Two of these hold a caravan window shut, and people also pull the window shut by them. Datum: the turning axis, at the pane's inner face. "Up" is toward the cabin.

- Base: a tower of 18 mm diameter, top at 16 mm. From the top, a 9.9 mm bore with two opposite 140 degree pockets of 7.3 mm radius, all 7.3 mm deep; then a 6.3 mm bore through. The base round it is 8 mm high. Seen from the cabin, the right-hand pocket runs clockwise from 25 degrees above the horizontal. The base's two screws, 10 mm to either side of the axis and 8 mm below it, are driven with the lever fitted: the left one with it upright, the right one with it turned.
- From behind, a 2.9 × 13 mm screw holds a 1.2 mm washer with a 6.2 × 3.1 mm slot, its upper face at 4.2 mm. The washer must turn with the lever. Springs press it with 220 N.
- Keeper: cabin face at 21 mm, upper edge 11 mm below the axis. Free with the lever upright, held after a 90 degree clockwise turn, which draws the pane in by at least 3 mm.
- Keeper load 60 N, hand pull 100 N, finger force up to 30 N.
- Height up to 50 mm.
- 20,000 a year.

Handle, tongue and spindle in one piece leave no joint to work loose. I mould it in PA6-GF30.

The tongue reaches 19.5 mm sideways, with its bearing face at 21 mm. A ramp on its leading edge rises 3.8 mm over 8.5 mm. At 17.5 mm radius that takes about 42 N, or 12 N at the fingers 60 mm out, plus spring friction.

Two 50 degree wings on the 9.6 mm journal run in the 140 degree pockets and stop the turn at 90 degrees. Below them a 6 mm spindle ends in two lugs that key the washer, so turning can't undo the screw.

The handle is 7.2 mm wide and 9 mm deep, with its underside 11 mm above the base for fingers. It is cored from behind to even the walls. The hollow stops short of the hub, because a 100 N pull already puts about 65 MPa in the plain section, and more at the root.

CAD program (CadQuery, mm):

```python
"""Lever."""

import math

import cadquery as cq

DRAFT = 1
WALL = 2.2
TOWER_H = 16
JOURNAL_D = 9.6
SPINDLE_D = 6
SPINDLE_PILOT = 2.5
WING_R, WING_ANGLE, WING_H = 7, 50, 7
SPINDLE_END = 4.2
WASHER_T = 1.2
SLOT_L = 6.2
SLOT_W = 3.1
HUB_D, PLATE_Z, PLATE_T, HANDLE_Z = 16.6, 25, 3, 19
HANDLE_X, HANDLE_W, HANDLE_L = -12, 7.2, 68
TONGUE_L, TONGUE_LOW = 19.5, -8
RAMP_H, RAMP_W = 4, 8.5  # draws the pane on to its seal


def rounded(*corners):
    """A sketch through corners (x, y, radius)."""
    points = [c[:2] for c in corners]
    outline = cq.Sketch().polygon([*points, points[0]])
    for x, y, radius in corners:
        corner = cq.selectors.NearestToPointSelector((x, y, 0))
        outline = outline.reset().vertices(corner).fillet(radius)
    return outline.reset()


def level(z):
    return cq.Workplane("XY", origin=(0, 0, z))


left, right = HANDLE_X - HANDLE_W / 2, HANDLE_X + HANDLE_W / 2
outline = rounded(
    (left + 0.2, HANDLE_L, 3.3), (left, 13.5, 14), (-2.5, TONGUE_LOW, 5), (TONGUE_L, TONGUE_LOW, 4), (TONGUE_L, 4.5, 3),
    (15, 7.5, 3), (8, 0.5, 1), (right + 0.4, 17, 14), (right - 0.2, HANDLE_L, 3.3),
)
lever = level(PLATE_Z).placeSketch(outline).extrude(PLATE_T, taper=2 * DRAFT)
lever = lever.faces(">Z").edges().fillet(1)

# the tongue's bearing face
tongue = outline.copy().push([(HANDLE_L, 0)]).rect(2 * HANDLE_L, 4 * HANDLE_L, mode="i").reset()
lever = lever.union(level(PLATE_Z).placeSketch(tongue).extrude(-RAMP_H, taper=2 * DRAFT))
ramp = (
    cq.Workplane("YZ", origin=(0, TONGUE_LOW, PLATE_Z - RAMP_H))
    .polyline([(0, 0), (RAMP_W, 0), (0, RAMP_H - 0.2)])
    .close()
    .extrude(TONGUE_L)
)
lever = lever.cut(ramp)

# cored
core = rounded((10, -3, 1), (TONGUE_L - 3.5, -3, 1), (TONGUE_L - 3.5, 4, 1), (10, -1, 1))
lever = lever.cut(level(PLATE_Z - RAMP_H).placeSketch(core).extrude(RAMP_H, taper=DRAFT))

handle = outline.copy().push([(-HANDLE_L / 2, HANDLE_L)]).rect(HANDLE_L, 2 * HANDLE_L, mode="i").reset()
lever = lever.union(level(PLATE_Z).placeSketch(handle).extrude(HANDLE_Z - PLATE_Z, taper=DRAFT))

# cored from behind, short of the hub, so the walls widen into it
core = rounded(
    (left + WALL, HANDLE_L - WALL, 1.2), (left + WALL, 14, 10), (-9, 7, 1), (-7, 9, 1),
    (right - WALL, 16.5, 14), (right - WALL, HANDLE_L - WALL, 1.2),
)
lever = lever.cut(level(HANDLE_Z).placeSketch(core).extrude(PLATE_Z - HANDLE_Z, taper=DRAFT))

lever = lever.union(level(PLATE_Z).circle(HUB_D / 2).extrude(TOWER_H - PLATE_Z, taper=DRAFT))
half = math.radians((170 - WING_ANGLE) / 2)
x, y = HUB_D * math.sin(half), HUB_D * math.cos(half)
hollow = (
    cq.Sketch()
    .circle(HUB_D / 2 - WALL + 0.2)
    .circle(JOURNAL_D / 2 + 0.3, mode="s")
    .polygon([(0, 0), (x, y), (-x, y), (0, 0)], mode="i")
    .vertices()
    .fillet(0.5)
    .reset()
)
hollow = level(PLATE_Z).placeSketch(hollow).extrude(TOWER_H - PLATE_Z, taper=-DRAFT)
lever = lever.cut(hollow).cut(hollow.rotate((0, 0, 0), (0, 0, 1), 180))

# journal, and wings that stop the turn
journal = level(TOWER_H).circle(JOURNAL_D / 2).extrude(-WING_H, taper=0.6 * DRAFT)
half = math.radians(WING_ANGLE / 2)
x, y = WING_R * math.cos(half), WING_R * math.sin(half)
wing = (
    level(TOWER_H)
    .moveTo(0, 0)
    .lineTo(x, -y)
    .threePointArc((WING_R, 0), (x, y))
    .close()
    .extrude(-WING_H, taper=0.6 * DRAFT)
)
lever = lever.union(journal.union(wing).union(wing.rotate((0, 0, 0), (0, 0, 1), 180)))

end = cq.Vector(0, 0, SPINDLE_END)
lever = lever.union(
    cq.Workplane(obj=cq.Solid.makeCone(SPINDLE_D / 2 - 0.05, SPINDLE_D / 2, TOWER_H - WING_H - SPINDLE_END, end))
)
lever = lever.cut(
    cq.Workplane(obj=cq.Solid.makeCone(SPINDLE_PILOT / 2, SPINDLE_PILOT / 2 - 0.2, PLATE_Z - SPINDLE_END - 1, end))
)

# two lugs in the washer's slot
lugs = (
    cq.Sketch()
    .rect(SLOT_L, SLOT_W - 0.1)
    .circle(SPINDLE_D / 2 - 0.1, mode="i")
    .rect(SLOT_W, SLOT_L, mode="s")
)
lever = lever.union(level(SPINDLE_END).placeSketch(lugs).extrude(0.2 - WASHER_T))

result = lever
```
